The speed of a laboratory pump is set by a knob on its upright front panel. This part is the scale behind that knob.

- **Potentiometer:** its M7 bush stands 5.5 mm out of the panel. Its nut is 10 mm across flats and 2 mm thick.
- **Lug:** a 1.9 mm round lug on the potentiometer stands 1 mm out of the panel, 7.5 mm straight above the bush's axis.
- **Knob:** 26 mm across, with its rear face 7 mm from the panel. It turns 300 degrees, half to each side of the top.
- **Reading:** the user must be able to return to a setting by tenths of the travel. The scale may not turn with the knob.
- **Room:** the nearest air slot in the panel is 34 mm from the axis.
- **Surroundings:** 0 to 40 °C, wiped with water or 70% ethanol.
- **Number:** 2,000 a year.

The scale has to survive wiping, so its lines are engraved 0.3 mm deep and not printed. It is a disc laser cut from 1 mm aluminium 5052.

Eleven lines, 30 degrees apart, divide the 300 degrees into ten steps and leave the gap at the bottom. They run from 16 to 21 mm from the axis. So they start 3 mm outside the knob and end 2 mm inside the edge of the 46 mm disc, which stays 11 mm clear of the air slots.

A 7.3 mm hole passes the M7 bush, and the nut still bears on about (10 - 7.3) / 2 = 1.3 mm of metal round it. A second hole, 2.2 mm wide and 7.5 mm above the first, fits over the lug and keeps the disc from turning. At 1 mm thick, the disc ends flush with the lug.

The part in build123d (millimetres):

```python
"""Dial."""

from math import cos, radians, sin
from build123d import *

UP = (Align.CENTER, Align.CENTER, Align.MIN)
DOWN = (Align.CENTER, Align.CENTER, Align.MAX)


def polar(r, angle, about=(0, 0)):
    return about[0] + r * cos(radians(angle)), about[1] + r * sin(radians(angle))


POT_D = 7
POT_SWEEP = 300
POT_KEY = 7.5
KEY_HOLE = 2.2
DIAL_D, DIAL_T, TICKS, TICK_R, TICK_DEEP, TICK_W = 46, 1, 11, (16, 21), 0.3, 0.2


def pierce(plane, holes, depth):
    """Cuts (diameter, places) holes from a plane, depth to either side."""
    with BuildSketch(plane) as cut:
        for d, places in holes:
            with Locations(*places):
                Circle(d / 2)
    extrude(cut.sketch, depth, both=True, mode=Mode.SUBTRACT)


TICK_ANGLES = [90 - POT_SWEEP / 2 + i * POT_SWEEP / (TICKS - 1) for i in range(TICKS)]

with BuildPart() as dial:
    Cylinder(DIAL_D / 2, DIAL_T, align=UP)
    pierce(Plane.XY, [(POT_D + 0.3, [(0, 0)]), (KEY_HOLE, [(0, POT_KEY)])], DIAL_T)
    with Locations(*[Location((*polar(sum(TICK_R) / 2, a), DIAL_T), a) for a in TICK_ANGLES]):
        Box(TICK_R[1] - TICK_R[0], TICK_W, TICK_DEEP, align=DOWN, mode=Mode.SUBTRACT)

result = dial.part
```
